- Turns a robot's tool shaft through the sleeve of its spline nut.
- Datum: the sleeve's upper end face, z = 0, on the shaft axis.
- Sleeve: Ø39 outside, six M4 threads 11 mm deep on a 31 mm circle.
- A Ø20 shaft slides through the middle.
- Belt: GT3, 3 mm pitch, 20 mm wide, centred at z = 3.5. It comes from a flanged 20-tooth pinion, and the ratio must be 3.6.
- Torque: 10 N m at peak, reversing; up to 333 rpm.
- Fixed screw heads lie below z = −16, and turning ones above z = 28.
- Indoor, dry. 1,500 a year.

A ratio of 3.6 from 20 teeth asks for 72 teeth, with a pitch diameter of 68.8 mm. Peak torque then pulls the belt with 10/0.0344 = 291 N.

The belt is centred only 3.5 mm above the sleeve's end, so the pulley has to reach down over the sleeve. An 8 mm deep, 39 mm socket does that and centres it. The toothed face is 23 mm wide, which leaves 1.5 mm beyond each edge of the belt. The pinion has flanges, so this pulley needs none.

An 8 mm web lies on the sleeve under six M4 x 16 screws, which put 8 mm into its threads. At the 31 mm circle each carries 10/0.0155/6 = 108 N, which clamping friction covers. A recess 57 mm wide and 7 mm deep sinks the heads and leaves about 4 mm of rim under the teeth. The bore of 21.5 mm clears the shaft.

It is sawn from toothed 6061 bar, turned, drilled and anodised, so no teeth are cut here.

The model, in CadQuery:

```python
"""Spline pulley."""

import math
import cadquery as cq

CLEAR = {3: 3.4, 4: 4.5, 5: 5.5, 6: 6.6, 8: 9}
SMALL_LEAD_IN = 0.3
SLEEVE_D = 39
SLEEVE_PCD = 31
BELT_PITCH = 3
BELT_LAND = 0.38
TOOTH_R = 0.85
TOOTH_HIGH = 1.14
GROOVE_PLAY, GROOVE_EDGE = 0.02, 0.3  # round the belt's tooth; radius at the groove's mouth
J4_SECOND_BELT = (20, 72, 118, 20)
SPLINE_PULLEY_WIDE = 23
PULLEY_SOCKET = 8
NUT_PULLEY_WEB = 8
PULLEY_BORE = 21.5
PULLEY_RECESS = 57


def pitch_r(teeth):
    return teeth * BELT_PITCH / (2 * math.pi)


def toothed(teeth):
    """The outline of a 3 mm GT3 pulley, or of the toothed bar that it is sawn from, with a groove on x."""
    r = pitch_r(teeth) - BELT_LAND
    return (
        cq.Sketch()
        .circle(r)
        .parray(r - TOOTH_HIGH + TOOTH_R, 0, 360, teeth)
        .circle(TOOTH_R + GROOVE_PLAY, mode="s")
        .reset()
        .vertices()
        .fillet(GROOVE_EDGE)
        .reset()
    )


def nut_pulley(teeth, wide):
    """A pulley that fits over a nut's sleeve and is screwed to it; z = 0 is the face that lies on the sleeve."""
    top = wide - PULLEY_SOCKET
    # socket with its lead-in, bore and recess
    inside = (
        cq.Workplane("XZ")
        .polyline([
            (0, -PULLEY_SOCKET),
            (SLEEVE_D / 2 + SMALL_LEAD_IN, -PULLEY_SOCKET),
            (SLEEVE_D / 2, -PULLEY_SOCKET + SMALL_LEAD_IN),
            (SLEEVE_D / 2, 0),
            (PULLEY_BORE / 2, 0),
            (PULLEY_BORE / 2, NUT_PULLEY_WEB),
            (PULLEY_RECESS / 2, NUT_PULLEY_WEB),
            (PULLEY_RECESS / 2, top),
            (0, top),
        ])
        .close()
        .revolve(360, (0, 0), (0, 1))
    )
    screws = (
        cq.Workplane("XY")
        .polarArray(SLEEVE_PCD / 2, 0, 360, 6)
        .circle(CLEAR[4] / 2)
        .extrude(NUT_PULLEY_WEB)
    )
    return (
        cq.Workplane("XY", origin=(0, 0, -PULLEY_SOCKET))
        .placeSketch(toothed(teeth))
        .extrude(wide)
        .cut(inside)
        .cut(screws)
    )


result = nut_pulley(J4_SECOND_BELT[1], SPLINE_PULLEY_WIDE)
```
